- Connects a welding torch's holder to a robot's insulated tool face.
- Datum: the insulator's face (Ø102) and the tool axis; depths away from the robot.
- Eight M4 screws on Ø56, the first toward +x, go through to the robot. Each wears an insulating bush: shank Ø5.9 × 7, flange Ø13.2 × 2. No screw may touch this part.
- A Ø4 ceramic dowel on Ø56 at 22.5° stands 9.5 out of the insulator and must not fall out.
- The holder, 36 wide, bears on a plane at x −40. It is drilled for two M6 at y ±11, depth 7.5, and for a Ø4 dowel at y 0, depth 4. Its ledge reaches 3 under this part at depth 15.
- A Ø22 torch cable passes along the axis.
- The torch puts up to 10 N m on the joint with the holder.
- 300 a year; a changed torch must return to the same place.

The ledge sets the thickness at 15 mm and the insulator suggests Ø102, so this is a plain disc turned from aluminium bar. A flat milled at x −40 gives the holder a face 63 mm wide, more than its 36 mm.

Each tool screw gets a 6 mm hole with a 13.5 × 7.5 mm counterbore. That leaves 7.5 mm of metal for the bush's 7 mm shank, so the bush is held by its flange and not by its end. The reamed dowel hole is blind and 10 mm deep, which shuts the ceramic pin in.

Two M6 threads in the flat are 12 mm deep, two diameters, because they pull in aluminium. The torch's 10 N m levers about the disc's edge, 7.5 mm from the screws: 10 / 0.0075 / 2 = 670 N on each, which M6 holds easily. A Ø4 dowel hole between them fixes the holder sideways, and the ledge fixes its height. A plain round pin, m6 in an H7 hole, has less than 0.01 mm of play: it would fix the height a second time and could keep the ledge from bearing. So a diamond pin 4 × 10 is pressed 5 mm into this part's round hole, with its relief along the tool axis. Its head has lands 1 mm wide and is 0.05 mm smaller than the holder's hole, which lets the holder move 0.09 mm up or down before they touch. Both holes lie 11 mm from the face on which the ledge bears; this one is held to ±0.04 mm, and the holder's designer is asked for the same, so they differ by 0.08 mm at most. Sideways a changed holder returns to within about 0.06 mm, far less than a weld's width. The 38 mm bore gives the cable room to move.

The model, in CadQuery:

```python
"""Torch disc. The tool axis is z; the insulator's face lies at z = -173, and depths run toward -z."""

import math
import cadquery as cq

PITCH = {4: 0.7, 6: 1}
TAP_DRILL = {4: 3.3, 6: 5}
DRILL_POINT = 140


def polar(radius, angle):
    return radius * math.cos(math.radians(angle)), radius * math.sin(math.radians(angle))


def blind(at, way, d, depth, core, drilled):
    """A blind hole: d wide to its depth, then the drill's core and point."""
    point = core / 2 / math.tan(math.radians(DRILL_POINT / 2))
    normal = cq.Vector(0, 1, 0).cross(cq.Vector(*way))
    return (
        cq.Workplane(cq.Plane(origin=at, xDir=(0, 1, 0), normal=normal))
        .polyline([(0, 0), (d / 2, 0), (d / 2, depth), (core / 2, depth), (core / 2, drilled), (0, drilled + point)])
        .close()
        .revolve(360, (0, 0), (0, 1))
    )


def tapped(at, way, d, depth):
    return blind(at, way, d, depth, TAP_DRILL[d], depth + 2 * PITCH[d])


def reamed(at, way, d, depth):
    return blind(at, way, d, depth, d - 0.2, depth + 0.5)


MOUNT_D, DISC_Z = 102, (-188, -173)
BORE_D = 38
TOOL_CIRCLE = 56
POST_X = -40
THICKNESS = DISC_Z[1] - DISC_Z[0]

# every outer corner is chamfered
disc = (
    cq.Workplane("XY", origin=(0, 0, DISC_Z[0]))
    .circle(MOUNT_D / 2)
    .circle(BORE_D / 2)
    .extrude(THICKNESS)
    .edges("%CIRCLE")
    .chamfer(0.5)
)
disc = disc.cut(
    cq.Workplane("XY")
    .box(MOUNT_D + POST_X, 2 * MOUNT_D, THICKNESS, centered=False)
    .translate((-MOUNT_D, -MOUNT_D, DISC_Z[0]))
)

disc = (
    disc.faces("<Z")
    .workplane(origin=(0, 0, DISC_Z[0]))
    .polarArray(TOOL_CIRCLE / 2, 0, 360, 8)
    .cboreHole(6, 13.5, 7.5)
)

# blind, so that it shuts the dowel in
disc = disc.cut(reamed((*polar(TOOL_CIRCLE / 2, 22.5), DISC_Z[1]), (0, 0, -1), 4, 10))

for y in (-11, 11):
    disc = disc.cut(tapped((POST_X, y, sum(DISC_Z) / 2), (1, 0, 0), 6, 12))

# for a diamond pin, pressed in with its relief along z, so that the ledge alone sets the height
disc = disc.cut(reamed((POST_X, 0, DISC_Z[1] - 4), (1, 0, 0), 4, 5.3))

result = disc
```
